Turbine, three steering gears and cam of a pool cleaner all turn loosely on one fixed shaft. It is pushed in from the right through all of them, with nobody able to see its tip.

Positions in mm from the shaft's right end:

- 0 to 26.6: a cradle in the plastic body, with a bore narrowing to 6.45. A retainer stands behind the end.
- 27 to 100: turbine hub, bore 6.5.
- From there to the left wall: gears and cam, with bores of 6.5 and more.
- 165.4 to 172.2: the left wall, with a 4.44 hole. The shaft must hold fast here and stop by itself.
- Loads: 145 N from a gear at 131.5, and 69 N from the cam at 150.7, now and then in the same direction.
- Chlorinated water, no grease; 60,000 a year.

Between cradle and left wall the span is 138.8 mm. The gear bends the shaft with 3.7 N·m and the cam adds at most 0.8. On a 6.35 mm bar that makes 178 MPa, under the 205 MPa at which annealed 316 yields. A 6 mm bar would reach 211. So it is quarter-inch bar, which also suits the bores, with 0.1 mm and more to spare. 316 resists pitting in chlorinated water.

The bar keeps its drawn surface, and only its left end is turned down, to 4.5 mm over 6.8 mm. This thin end finds each bore on the way through. It then presses into the wall's 4.44 mm hole until the shoulder meets the wall, which sets the shaft's place without a gauge. Both ends have 0.5 mm chamfers, and the shoulder's edge is broken by 0.2 mm so that it doesn't scrape the bores.

At the wall, 171 N at most presses on 4.5 × 6.8 mm of plastic: 5.6 MPa.

CAD program (FreeCAD, mm):

```python
"""Main shaft. Its turned end finds the bores, and is pressed into the left wall up to the shoulder."""

import FreeCAD as App
import Part
from FreeCAD import Vector

BODY_X = 104
SIDE_WALL = 2.8
SIDE_X = BODY_X - SIDE_WALL
SHAFT_BOSS_X = 108
SHAFT_R = 3.175
PIN_END_X = -64.2
BAR_CHAMFER = 0.5
PILOT_R, PILOT_L, SHOULDER_BREAK = 2.25, SHAFT_BOSS_X - SIDE_X, 0.2  # the main shaft's turned end
MAIN_SHAFT_L = SHAFT_BOSS_X - PIN_END_X


def section(points):
    """A face of (radius, z) to revolve about z."""
    ring = [*points, points[0]]
    return Part.Face(Part.makePolygon([Vector(r, 0, z) for r, z in ring]))


shoulder, lead = MAIN_SHAFT_L - PILOT_L, BAR_CHAMFER
profile = section([(0, 0), (SHAFT_R - lead, 0), (SHAFT_R, lead), (SHAFT_R, shoulder - SHOULDER_BREAK), (SHAFT_R - SHOULDER_BREAK, shoulder), (PILOT_R, shoulder),
                   (PILOT_R, MAIN_SHAFT_L - lead), (PILOT_R - lead, MAIN_SHAFT_L), (0, MAIN_SHAFT_L)])
shaft = profile.revolve(Vector(0, 0, 0), Vector(0, 0, 1), 360)

result = shaft
Part.show(result)
```
